Twelve equal pieces make an open ball, 400 mm across, round a flying drone. You design that piece; we need 18,000 a year.

Take the ball's centre as datum and the piece's own axis through it. Five neighbours surround the piece evenly, their axes 63.4° from its own, and each joint lies halfway. Joints have to carry bending, and a crew must be able to undo one with pliers and replace the piece. In five of the twelve, a 25 mm long saddle grips a rib midway between two neighbours, 52.7 to 58.1 mm from the axis and 5 mm deep.

No opening in the ball may exceed 150 cm². Blade tips reach 174 mm from the centre, and a push of 100 N anywhere must not bring the cage into them. The ball also falls 2 m onto hard floors. Our press takes parts up to 250 mm wide. The whole ball should weigh about 300 g.

The cage has to bend and recover, so I choose nylon 6 with 30 % glass in an impact-modified grade, injection moulded.

A five-sided ring, 108 mm across its opening from side to corner, has a leg toward each neighbour. It encloses 93 cm² and cuts the openings between pieces down to about 142 cm², seen square on. The ribs are 5.4 × 5 mm, as the saddle needs. To save weight, the forks and leg roots are channels open to the inside, with a 1.6 mm floor. Their walls are 1.2 mm less the draft on both faces: about 1.1 mm by the ring, but only 0.7 mm at the inner edge of the leg roots. The middle 33 mm of each side stays solid, since the ring bends most there.

Each leg ends in a 12.5 mm tongue beside a slot. The neighbour's tongue lies on the slot's floor against a push from outside, and its nose under a roof against the opposite bend. A triangular eye at each leg's root takes a 4.8 mm cable tie that holds the joint shut and is cut to undo it.

Walls have 0.75° of draft. Deflection and the 2 m fall need testing.

CAD program (build123d, mm):

```python
"""Guard."""

from functools import cache
from math import atan, cos, degrees, hypot, radians, sin, sqrt, tan
from build123d import *

BALL_R = 200
CENTRE_Z = 192.6  # the ball rests on the ring of its bottom guard
OPENING, OPENING_R = 52.7, 40  # five-sided opening: centre to side, corner radius
RIB_W, RIB_T, RIB_EDGE = 5.4, 5, 1.1  # width, depth, radius of the outer edges
RIB_WALL, RIB_FLOOR = 1.2, 1.6  # the ribs are channels, open to the inside
CHANNEL_END_R, CHANNEL_FLOOR_R = 1.8, 0.6  # the channels' inside corners
LEG_W, LEG_BLANK = 6.6, 115
CHANNEL_END, SOLID_SPAN = 88.5, 33  # the legs' ends are solid, and so is each side from pad to pad, where the ring bends most
FORK_R, FORK_W = 58, 4.9  # each leg forks into the ring round a triangular eye
EYE_BASE, EYE_TOP, EYE_R = 4.6, 76, 0.8
PAD_AT, PAD_D, PAD_H = (15.5, 58.5), 17, 2.5  # pads inside the forks
PIP_FROM_END, PIP_D, PIP_H = (13.5, 21), 3, 0.7  # two ejector pips inside each leg
BOSS_D = 4.4  # the upper pip stands on a boss in the channel, from which a rib props the tie's seat
TONGUE_L, TONGUE_W, TONGUE_RAMP, TONGUE_LEAD, TONGUE_PLAY, TONGUE_DRAFT = 12.5, 1.8, 7, 0.4, 0.1, 1
NOSE_AT, NOSE_DEPTHS = 10, (1.9, 3.5)  # the tongue has the leg's whole depth at its root, and tapers to a nose
SLOT_FLOOR, SHUT_OFF = (3, 9.5), 3  # the floor's two ends; the roof begins behind it, along the mould's pull and so many degrees more
GUARD_DRAFT, GUARD_Z = 0.75, (155, 198)
GATE_ANGLE, GATE_PAD_D = 54, 2  # a flat for the gate, level with the crest of a side that no saddle grips
LEG_ANGLE = degrees(atan(2)) / 2  # from a guard's axis to the end of its leg
RIB_Z = sqrt(BALL_R**2 - (OPENING + RIB_W / 2) ** 2)  # the ribs have their nominal width at this height
HOOP_H = 10
UP = (Align.CENTER, Align.CENTER, Align.MIN)


def outline(*corners):
    with BuildSketch() as section:
        Polygon(*corners, align=None)
    return section.sketch


def rectangle(left, right, bottom, top):
    return outline((left, bottom), (right, bottom), (right, top), (left, top))


def sector(inner, outer, start, end):
    """A piece of a flat ring, between two angles."""
    with BuildSketch() as plan:
        with BuildLine():
            out = CenterArc((0, 0), outer, start, end - start)
            within = CenterArc((0, 0), inner, start, end - start)
            Line(out @ 0, within @ 0)
            Line(out @ 1, within @ 1)
        make_face()
    return plan.sketch


def guard_outline(inset):
    with BuildSketch() as plan:
        RegularPolygon(OPENING + RIB_W - inset, 5, major_radius=False, rotation=90)
        with PolarLocations(0, 5):
            Rectangle(LEG_W - 2 * inset, LEG_BLANK, align=(Align.CENTER, Align.MIN))
        fillet([v for v in plan.vertices() if hypot(v.X, v.Y) < EYE_TOP], FORK_R + inset)
    return plan.sketch


def guard_opening(inset):
    with BuildSketch() as plan:
        RegularPolygon(OPENING + inset, 5, major_radius=False, rotation=90)
        fillet(plan.vertices(), OPENING_R + inset)
    return plan.sketch


def guard_eye(inset):
    fork_x = LEG_W / 2 + FORK_R
    fork_y = (OPENING + RIB_W + FORK_R - fork_x * sin(radians(36))) / cos(radians(36))
    with BuildSketch() as plan:
        with Locations((0, EYE_TOP + inset)):
            Rectangle(44, 28, align=(Align.CENTER, Align.MAX))
        with Locations((fork_x, fork_y), (-fork_x, fork_y)):
            Circle(FORK_R + FORK_W - inset, mode=Mode.SUBTRACT)
        with Locations((0, (OPENING - OPENING_R) / cos(radians(36)))):
            Circle(OPENING_R + EYE_BASE - inset, mode=Mode.SUBTRACT)
        add(plan.faces().sort_by(Axis.Y)[-1], mode=Mode.REPLACE)
        fillet(plan.vertices(), EYE_R + inset)
    return plan.sketch


def draft_at(z):
    return (RIB_Z - z) * tan(radians(GUARD_DRAFT))


def guard_ribs(inset, lean):
    """Ring, forks and legs as one drafted prism: lean 1 narrows toward the ball's centre, -1 away from it."""
    def drafted(plan):
        return Solid.make_loft([(Pos(0, 0, z) * plan(inset + lean * draft_at(z))).wire() for z in GUARD_Z], ruled=True)

    eye = drafted(guard_eye)
    return drafted(guard_outline).cut(drafted(guard_opening), *[eye.rotate(Axis.Z, 72 * k) for k in range(5)])


def ball(radius):
    return Solid.make_sphere(radius, Plane((0, 0, 0), x_dir=(0, 0, -1), z_dir=(1, 0, 0)))


def leg_joint():
    """What is cut from the five legs: all beyond each end but its tongue, the slot from outside, and the pocket behind it from inside.
    The ends butt. Each tongue lies on the floor of the other leg's slot, which carries a push from outside across the joint,
    and its nose lies under the pocket's roof, which carries a bend the other way."""
    side = Plane((0, 0, 0), x_dir=Vector(0, 1, 0).rotate(Axis.X, -LEG_ANGLE), z_dir=(1, 0, 0))  # x along the leg from the joint, y the radius
    high, inner, low = BALL_R + 0.5, BALL_R - RIB_T, BALL_R - RIB_T - 1
    outside = Plane(side.y_dir * high, x_dir=(1, 0, 0), z_dir=side.y_dir)
    top, bottom = (BALL_R - depth for depth in NOSE_DEPTHS)
    roof, floor = top + TONGUE_PLAY / 2, bottom - TONGUE_PLAY / 2
    mouth = (-SLOT_FLOOR[0], floor - (bottom - inner) * (1 - SLOT_FLOOR[0] / TONGUE_RAMP))
    floor_end, pocket_end = (-SLOT_FLOOR[1], floor), (-TONGUE_L, floor)
    lean = lambda start, r, more=SHUT_OFF: (start[0] - (r - start[1]) * tan(radians(LEG_ANGLE + more)), r)

    def band(profile, plan, taper):
        return extrude(side * outline(*profile), amount=LEG_W, both=True) & extrude(outside * plan, amount=-2 * RIB_T, taper=taper)

    left, right, tip = TONGUE_PLAY, TONGUE_PLAY + TONGUE_W, TONGUE_L - TONGUE_LEAD
    tongue = band(((0, inner), (TONGUE_RAMP, bottom), (tip, bottom), (TONGUE_L, bottom + TONGUE_LEAD), (TONGUE_L, top - TONGUE_LEAD), (tip, top),
                   (NOSE_AT, top), (TONGUE_RAMP - 1, high), (0, high)), rectangle(left, right, -1, 2 * TONGUE_L), TONGUE_DRAFT)
    lane = rectangle(-right - TONGUE_PLAY, 0, -2 * TONGUE_L, 1)
    slot = band(((0, high), (0, low), lean(mouth, low), mouth, (-TONGUE_RAMP, floor), floor_end, lean(floor_end, high)), lane, TONGUE_DRAFT)
    pocket = band((lean(floor_end, low), lean(floor_end, roof), lean(pocket_end, roof, -SHUT_OFF), lean(pocket_end, low, -SHUT_OFF)), lane, -TONGUE_DRAFT)
    with BuildPart() as beyond:
        with BuildSketch(outside):
            Rectangle(18, 25, align=(Align.CENTER, Align.MIN))
        extrude(amount=-2 * RIB_T)
        add(tongue, mode=Mode.SUBTRACT)
    return [[cut.rotate(Axis.Z, 72 * k) for k in range(5)] for cut in (beyond.part, slot, pocket)]


@cache
def make_guard():
    inner = BALL_R - RIB_T
    pad_ways = [Vector(side * PAD_AT[0], PAD_AT[1], sqrt(inner**2 - hypot(*PAD_AT) ** 2)).rotate(Axis.Z, 72 * k) / inner
                for k in range(5) for side in (1, -1)]
    pads = [Solid.make_cone(PAD_D / 4, PAD_D * 3 / 4, 2 * PAD_H, Plane(way * (inner - PAD_H), z_dir=way)) for way in pad_ways]
    pip_ways = [Vector(0, 0, 1).rotate(Axis.X, degrees(s / inner) - LEG_ANGLE).rotate(Axis.Z, 72 * k) for k in range(5) for s in PIP_FROM_END]
    pips = [Solid.make_cone(PIP_D / 2 - PIP_H / 2, PIP_D / 2 + 1.5 * PIP_H, 2 * PIP_H, Plane(way * (inner - PIP_H), z_dir=way)) for way in pip_ways]
    reach = Solid.make_cone(CHANNEL_END + 1, CHANNEL_END - 1, 50, Plane.XY.offset(GUARD_Z[0] - 1))
    boss_y = inner * pip_ways[1].Y
    with BuildPart() as solid:
        with BuildSketch(Plane.XY.offset(BALL_R)):
            with PolarLocations(OPENING + RIB_W / 2, 5, -90):
                Rectangle(2 * RIB_W, SOLID_SPAN)
            with PolarLocations(boss_y, 5, 90):
                Rectangle(boss_y - EYE_TOP + 1, RIB_WALL + 2 * draft_at(GUARD_Z[0]), align=(Align.MAX, Align.CENTER))
        extrude(amount=GUARD_Z[0] - BALL_R, taper=GUARD_DRAFT)
        with PolarLocations(boss_y, 5, 90):
            with Locations((0, 0, GUARD_Z[0])):
                Cone(BOSS_D / 2 - draft_at(GUARD_Z[0]) / 2, BOSS_D / 2 + draft_at(GUARD_Z[0]) / 2, RIB_Z - GUARD_Z[0], align=UP)
    with BuildPart() as channel:
        add(((guard_ribs(RIB_WALL, -1) & reach & ball(BALL_R - RIB_FLOOR)) - solid.part).solids().sort_by(Axis.Y)[-1])
        upright = channel.edges().filter_by(lambda e: abs(e.tangent_at(0.5).Z) > 0.95).sort_by(Axis.X)
        fillet([*upright[:2], *upright[-2:], *upright.sort_by(Axis.Y)[-2:]], CHANNEL_END_R)
        fillet(channel.faces().filter_by(GeomType.SPHERE).edges(), CHANNEL_FLOOR_R)
    beyond, slots, pockets = leg_joint()
    with BuildPart() as guard:
        add(guard_ribs(0, 1))
        add(ball(BALL_R), mode=Mode.INTERSECT)
        outside = guard.faces().filter_by(GeomType.SPHERE)
        fillet([e for e in outside.edges() if min(hypot(v.X, v.Y) for v in e.vertices()) < LEG_BLANK - 5], RIB_EDGE)
        with PolarLocations(0, 5):
            add(channel.part, mode=Mode.SUBTRACT)
        add(ball(inner).cut(*pads, *pips), mode=Mode.SUBTRACT)
        for cuts in (beyond, slots, pockets):
            add(cuts, mode=Mode.SUBTRACT)
        with BuildSketch(Plane.XY.offset(CENTRE_Z)):
            with PolarLocations(OPENING + RIB_EDGE, 1, GATE_ANGLE):
                Circle(GATE_PAD_D / 2)
        extrude(amount=-RIB_EDGE, taper=-GUARD_DRAFT)
    return guard.part


def band(outer, thickness, half_angle):
    with BuildPart() as strip:
        extrude(sector(outer - thickness, outer, -half_angle, half_angle), amount=HOOP_H, dir=(0, 0, 1))
    return strip.part


result = make_guard()
```
